Twenty-four magnets of a drone motor are bonded inside this ring, which closes their magnetic circuit and holds them at 8,900 rpm. Lengths are from the face where it meets the rotor's cap. The cap's shoulder is 45 mm across, with a 43.08 mm spigot 1.1 mm long.

The magnets are 15 mm long, weigh 0.55 g each, lie from 1.1 to 16.1 mm and have their backs on a 43.06 mm circle. A fixed rim stands at 17.5 mm and must not be touched; a fixed lip, 42.3 mm across, reaches up to 16.6 mm. Each pole passes at least 0.043 mWb, half to either side. The rotor may be 50 mm across, but mass counts. Peak torque is 0.6 N m, in rain and dust. 3,000 a year.

The ring has to conduct flux, so it is mild steel, turned from tube with bore and outside in one chucking, and coated black against rust on its outside and ends. The bore is plugged meanwhile and stays bare: the spigot has only 0.01 mm a side in it, which a coat 0.02 mm thick would more than fill. There the adhesive, spread over the whole bore, keeps the rust off.

Half a pole's flux through a 0.95 mm wall 15 mm long is 0.0215 mWb/14.3 mm², or 1.5 T before leakage. That is close to saturation. A 1.3 mm wall would relieve it but add about 7 g, and 0.95 mm brings the outside flush with the cap at 45 mm.

Strength isn't the limit. Each magnet presses outwards with about 10 N at top speed, and with the ring's own mass the hoop stress is about 6 MPa.

The 43.1 mm bore leaves a thin film for adhesive on magnets and spigot. At 17 mm long, the ring covers the magnets and stops 0.5 mm short of the fixed rim. Both ends are alike, with 0.3 mm lead-ins, so it can't be fitted the wrong way round.

The part in CadQuery (millimetres):

```python
"""Rotor ring. Steel flux ring; both ends are alike."""

import cadquery as cq

BODY_D = 45
EDGE = 0.1  # edge break; makes the seam between ring and cap
LEAD_IN = 0.3  # chamfer of seats and spigots
RING_L, RING_BORE = 17, 43.1

ring = (
    cq.Workplane("XY")
    .circle(BODY_D / 2)
    .circle(RING_BORE / 2)
    .extrude(RING_L)
)
ring = ring.edges(cq.selectors.RadiusNthSelector(-1)).chamfer(EDGE)
ring = ring.edges("%CIRCLE").edges(
    cq.selectors.RadiusNthSelector(0)
).chamfer(LEAD_IN)

result = ring
```
